We need the nose, belly and tail of a small tracked robot's hull, 100 a year. Sizes are in mm: x runs to the vehicle's left and y rearward from its middle, z up from the floor. The outside follows these (y, z) corners: (-305, 214.4), (-322, 198), (-322, 146), (-275, 104), (317, 104), (354, 143), (354, 214.4). Two side plates with their own top rims, 303 over their outer faces, are cut to fit inside it and welded in.

A lid seals on a 9 mm wide foam frame at z = 214.4, whose outer edges lie at y = -299.5 and 348.5. Between its ends the top stays open for motors and battery. The rear wall takes M16 controls at (x, z) = (-15, 190), (17, 190), (-15, 158) and (17, 158), an M12 breather at (53, 199) and a 6.35 mm aerial jack at (-53, 203).

It works in rain and may ground on a stone with 530 N. Dents are allowed, as the battery stands 14 mm clear. The motor drivers and the brake chopper, though, lie flat on the belly from y = 137 to 255 and give it their heat.

The outline has seven corners and one width, so a single strip can follow all of it. I cut it from 1.52 mm DC01 and fold it seven times, with 1.6 mm inside radii. That leaves no welded seam across the belly, where water and stones arrive. DC01 folds and welds easily, and a stone dents it, which the brief accepts under the battery. Under the drivers and the chopper a dent can part them from the sheet that cools them, so it must be beaten flat, with these units out, before the next run. Bare DC01 rusts in rain, so the hull is painted once it is welded.

The strip is 303 mm wide, flush with the side plates' outer faces, so each joint is one continuous edge weld. At both ends of the opening it turns inward between the strip's rim and the side plate's, and is ground flush there, as the foam crosses it. Both ends turn inward as flat rims for the foam. They stop at y = -287 and 336, which leaves 3.5 mm of ledge inside the foam and an opening 623 mm long.

The control holes are lasered in the flat blank: 16.2 mm for the M16 bodies, 12.2 for the breather and 6.5 for the jack. All stay about 5 mm or more from a bend, so folding doesn't pull them oval.

CAD program (build123d, mm):

```python
"""Hull wrap. Nose, belly and tail in one sheet, with a rim turned in at both ends."""

from build123d import *

SHEET = 1.52
SHEET_R = 1.6
HULL_X = 151.5
BELLY_Z = 104
DECK_Z = 220
DECK_T = 2.28
GASKET_FITTED = 3.3
RIM_Z = DECK_Z - DECK_T - GASKET_FITTED
RIM_W = 16
RIM_FRONT, RIM_REAR = -305, 354
NOSE = [(RIM_FRONT, RIM_Z), (-322, 198), (-322, 146), (-275, BELLY_Z)]
TAIL = [(317, BELLY_Z), (RIM_REAR, 143), (RIM_REAR, RIM_Z)]  # it lies 7 mm or more inside the tracks, which meet a step or a wall first
HULL_OUTLINE = NOSE + TAIL
HATCH = (RIM_FRONT + RIM_W + 2, RIM_REAR - RIM_W - 2)  # the opening under the deck
CONTROLS = dict(stop=(-15, 190, 16.2), switch=(17, 190, 16.2), can=(-15, 158, 16.2), charge=(17, 158, 16.2), vent=(53, 199, 12.2), antenna=(-53, 203, 6.5))


def rounded(corners):
    """A polygon with each corner (x, y, r) rounded."""
    with BuildSketch(mode=Mode.PRIVATE) as face:
        Polygon(*[corner[:2] for corner in corners], align=None)
        for x, y, r in corners:
            fillet(face.vertices().sort_by_distance((x, y, 0))[0], r)
    return face.sketch


def hull_face(inset=0):
    with BuildSketch(mode=Mode.PRIVATE) as face:
        add(rounded([(*p, SHEET_R + SHEET) for p in HULL_OUTLINE]))
        if inset:
            offset(amount=-inset)
    return face.sketch


with BuildPart() as wrap:
    with BuildSketch(Plane.YZ):
        add(hull_face())
        add(hull_face(SHEET), mode=Mode.SUBTRACT)
        with Locations((sum(HATCH) / 2, RIM_Z)):
            Rectangle(HATCH[1] - HATCH[0], 4 * SHEET, mode=Mode.SUBTRACT)
    extrude(amount=HULL_X, both=True)
    with BuildSketch(Plane.XZ.offset(-RIM_REAR)):
        for x, z, d in CONTROLS.values():
            with Locations((x, z)):
                Circle(d / 2)
    extrude(amount=SHEET, mode=Mode.SUBTRACT)

result = wrap.part
```
